Please design the driving pinion for two of a robot wrist's gear trains; with two per robot we need 600 a year. It turns an 80-tooth ring gear of module 1.25 at 62.5 mm centre distance, 4:1, and passes 27.5 N m at peak in grease.

Datum is its front face. A 4 mm loose gear of the same tooth form lies against that face and is sprung to take up the play. The spring hooks on a 2.5 mm pin that this pinion must hold, 8.5 mm from the axis and 162° round from the key, sunk 5.6 mm. The shaft is 12 mm, with a 4 x 4 x 32 key from 1 to 33 mm behind the datum. The key's top stands 7.5 mm from the axis. A 15 mm shaft shoulder stops the pinion at 34 mm. From 20 mm back, another ring gear of 102.5 mm tip diameter turns on the same axis as the first.

The ratio and centre distance give 20 teeth on a 25 mm pitch circle. The second ring gear limits the teeth to 20 mm of length; I use 18. At peak the tooth force is 2.2 kN, about 300 MPa at the root, which case-hardened 16MnCr5 carries.

The key needs more length than the teeth offer. A 16 mm key under the teeth alone would see about 255 MPa on its side; the full 32 mm key sees 110 MPa. So a 16 mm hub follows the teeth. The second ring gear leaves room for 22.5 mm diameter there, and the hub is 21 mm. That is also below the 21.9 mm root circle, so the hob runs out freely.

The pin's reamed hole lies under a tooth, where the rim is thickest. The keyway lies under another and is cut 7.8 mm from the axis, clear of the key's top.

The blank is turned, broached and hobbed, then case-hardened and ground in the bore.

The part in CadQuery (millimetres):

```python
"""Wrist pinion. Its front face, the datum, is z = 18; the teeth end at z = 0 and the hub at z = -16. The key is on +x."""

import math
import cadquery as cq

EDGE = 0.5  # lead-in of seats and turned edges


def polar(radius, angle):
    return radius * math.cos(math.radians(angle)), radius * math.sin(math.radians(angle))


def involute_half_width(module, teeth, radius, backlash):
    """Half the angle that a 20 degree tooth fills at a radius, in degrees."""
    base = module * teeth / 2 * math.cos(math.radians(20))
    unrolled = [math.tan(a) - a for a in (math.radians(20), math.acos(min(1, base / radius)))]
    return math.degrees((math.pi / 2 - backlash / module) / teeth + unrolled[0] - unrolled[1])


# Involute teeth from z = 0 to z1; a tooth stands on +x
MODULE, TEETH, BACKLASH = 1.25, 20, 0.03
Z1 = 18
TIP_D = MODULE * (TEETH + 2)

LONG_PIN = (2.5, 12)
PIN_SUNK = 5.6
LONG_PIN_AT = polar(8.5, 162)
PINION_BORE = 12
PINION_HUB_D = 21
KEY_FLOOR, KEY_WIDTH, KEY_LENGTH = 3.5, 4, 32
KEYWAY_TOP = KEY_FLOOR + KEY_WIDTH + 0.3  # how far the hub's keyway reaches from the axis
BACK = Z1 - KEY_LENGTH - 2  # its hub makes it as long as its key needs


def pinion_blank():
    """The half section, with a lead-in on each square outer edge."""
    bore, hub, tip = PINION_BORE / 2, PINION_HUB_D / 2, TIP_D / 2
    return (
        cq.Workplane("XZ")
        .polyline([
            (bore + EDGE, BACK),
            (hub - EDGE, BACK),
            (hub, BACK + EDGE),
            (hub, 0),
            (tip - EDGE, 0),
            (tip, EDGE),
            (tip, Z1 - EDGE),
            (tip - EDGE, Z1),
            (bore + EDGE, Z1),
            (bore, Z1 - EDGE),
            (bore, BACK + EDGE),
        ])
        .close()
        .revolve(360, (0, 0, 0), (0, 1, 0))
    )


def tooth_gaps():
    pitch, middle = MODULE * TEETH / 2, 180 / TEETH
    root = pitch - 1.25 * MODULE
    radii = (pitch * math.cos(math.radians(20)), pitch, pitch + 1.1 * MODULE)
    angles = [middle - involute_half_width(MODULE, TEETH, r, BACKLASH) for r in radii]
    flank = [polar(r, a) for r, a in zip(radii, angles)]
    other = [polar(r, -a) for r, a in zip(radii, angles)]
    gap = (
        cq.Workplane("XY")
        .moveTo(*flank[0])
        .threePointArc(flank[1], flank[2])
        .lineTo(*other[2])
        .threePointArc(other[1], other[0])
        .lineTo(*polar(root, -angles[0]))
        .lineTo(*polar(root, angles[0]))
        .close()
        .extrude(Z1)
        .val()
    )
    return (
        cq.Workplane("XY")
        .polarArray(0, middle, 360, TEETH)
        .eachpoint(lambda loc: gap.moved(loc))
    )


keyway = (
    cq.Workplane("XY", origin=(0, 0, BACK))
    .box(KEYWAY_TOP, KEY_WIDTH, Z1 - BACK, centered=(False, True, False))
)

spring_pin_hole = (
    cq.Workplane("XY", origin=(0, 0, Z1))
    .pushPoints([LONG_PIN_AT])
    .circle(LONG_PIN[0] / 2)
    .extrude(-PIN_SUNK)
)

result = pinion_blank().cut(keyway).cut(tooth_gaps()).cut(spring_pin_hole)
```
